This part houses the small transformer that measures line voltage in a generator's regulator. It is filled with epoxy while upside down, then soldered to a circuit board by the transformer's pins.

- Core: 42 x 35 x 18 mm, its underside 7.5 mm above the board. It must seat squarely.
- The coil former stands 6 mm above the core, over an area of 27.6 x 20.6 mm about the core's centre.
- The pins are fixed to the former on the core. They are 1 mm thick and enter 1.3 mm holes, so the core must be centred in the case.
- Room on the board: 47 x 39 mm about the core's centre.
- Potting resin later rises 4.5 mm round the case and must flow underneath.
- Up to 510 V inside; damp air and vibration.
- Number needed: 20,000 a year.

The case is a mould for the epoxy and insulation round the windings. It is injection moulded in PBT-GF30 V0 with 1 mm walls, open at the foot so that the tool opens straight.

It follows its contents in two steps: 46 x 38 mm up to 26.5 mm, then a 32 x 27 mm cap to 33 mm. Compared with a plain box of full height, the step saves about 5 cm³ of epoxy. The inside of the shoulder, at 25.5 mm, is the core's seat.

The walls need draft, so they can't locate the core. Eight ribs do, two on each side, with 0.05 mm of play at the seat. They lean back by 5° to lead the core in.

The foot is cut back by 0.5 mm over 32 mm of both long sides. The potting resin runs in there, while the ends stand on the board.

CAD program (FreeCAD, mm):

```python
"""Sensing case."""

import math

import FreeCAD as App
import Part
from FreeCAD import Vector

DRAFT = 1
FINE_DRAFT = 0.6
STAND_OFF = 0.5  # lets the potting resin run under the case
CASE_WALL, CASE_R, CASE_EDGE = 1, 0.8, 0.4
RIB_T, RIB_PLAY, RIB_LEAD = 1, 0.05, 5  # ribs centre the core, and so the pins, in the case

CASE = (46, 38, 26.5)  # length, width, height of the shoulder
CAP = (32, 27, 6.5)  # length, width, height above the shoulder
EI = 42  # size of the EI lamination
STACK = 18
TONGUE = EI / 3
WINDOW = EI / 6


def drafted_block(length, width, height, z, taper):
    """A block with rounded corners that narrows upwards from z."""
    top_r = CASE_R - height * math.tan(math.radians(taper))
    x, y, top = length / 2 - CASE_R, width / 2 - CASE_R, z + height
    along = Part.makePolygon([
        Vector(-x - CASE_R, -y, z), Vector(x + CASE_R, -y, z),
        Vector(x + top_r, -y, top), Vector(-x - top_r, -y, top),
        Vector(-x - CASE_R, -y, z),
    ])
    across = Part.makePolygon([
        Vector(-x, -y - CASE_R, z), Vector(-x, y + CASE_R, z),
        Vector(-x, y + top_r, top), Vector(-x, -y - top_r, top),
        Vector(-x, -y - CASE_R, z),
    ])
    block = Part.Face(along).extrude(Vector(0, 2 * y, 0))
    parts = [Part.Face(across).extrude(Vector(2 * x, 0, 0))]
    for cx, cy, angle in ((x, y, 0), (-x, y, 90), (-x, -y, 180), (x, -y, 270)):
        centre = Vector(cx, cy, z)
        corner = Part.makeCone(CASE_R, top_r, height, centre, Vector(0, 0, 1), 90)
        parts.append(corner.rotated(centre, Vector(0, 0, 1), angle))
    return block.multiFuse(parts).removeSplitter()


def case_form(inset=0):
    """The stepped form of a transformer case: its outside, or with an inset its hollow."""
    shoulder = CASE[2] - inset
    body = drafted_block(CASE[0] - 2 * inset, CASE[1] - 2 * inset, shoulder, 0, FINE_DRAFT)
    cap = drafted_block(CAP[0] - 2 * inset, CAP[1] - 2 * inset, CAP[2], shoulder, DRAFT)
    return body.fuse(cap).removeSplitter()


def rectangle(length, width, x, y, z):
    """A rectangular wire centred on x, y."""
    a, b = length / 2, width / 2
    return Part.makePolygon([
        Vector(x - a, y - b, z), Vector(x + a, y - b, z),
        Vector(x + a, y + b, z), Vector(x - a, y + b, z),
        Vector(x - a, y - b, z),
    ])


def hanging_block(length, width, taper, x=0, y=0):
    """A block as deep as the stack, from the inside of the shoulder down."""
    top = CASE[2] - CASE_WALL
    inset = STACK * math.tan(math.radians(taper))
    return Part.makeLoft([
        rectangle(length, width, x, y, top),
        rectangle(length - 2 * inset, width - 2 * inset, x, y, top - STACK),
    ], True, True)


core = hanging_block(EI + 2 * RIB_PLAY, EI - WINDOW + 2 * RIB_PLAY, -RIB_LEAD)
ribs = []
for side in (-1, 1):
    for rib in (
        hanging_block(CASE[0] - CASE_WALL, RIB_T, FINE_DRAFT, y=side * TONGUE / 2),
        hanging_block(RIB_T, CASE[1] - CASE_WALL, FINE_DRAFT, x=side * TONGUE / 2),
    ):
        ribs += rib.cut(core).Solids

case = case_form()
# rims of the shoulder and of the top
rims = [
    e
    for face in case.Faces
    if face.BoundBox.ZLength < 0.01 and face.CenterOfMass.z > CASE[2] / 2
    for e in face.OuterWire.Edges
]
case = case.makeFillet(CASE_EDGE, rims)
case = case.cut(case_form(CASE_WALL))
case = case.multiFuse(ribs).removeSplitter()
case = case.cut(Part.makeBox(CAP[0], CASE[1], STAND_OFF, Vector(-CAP[0] / 2, -CASE[1] / 2, 0)))

result = case.removeSplitter()
Part.show(result)
```
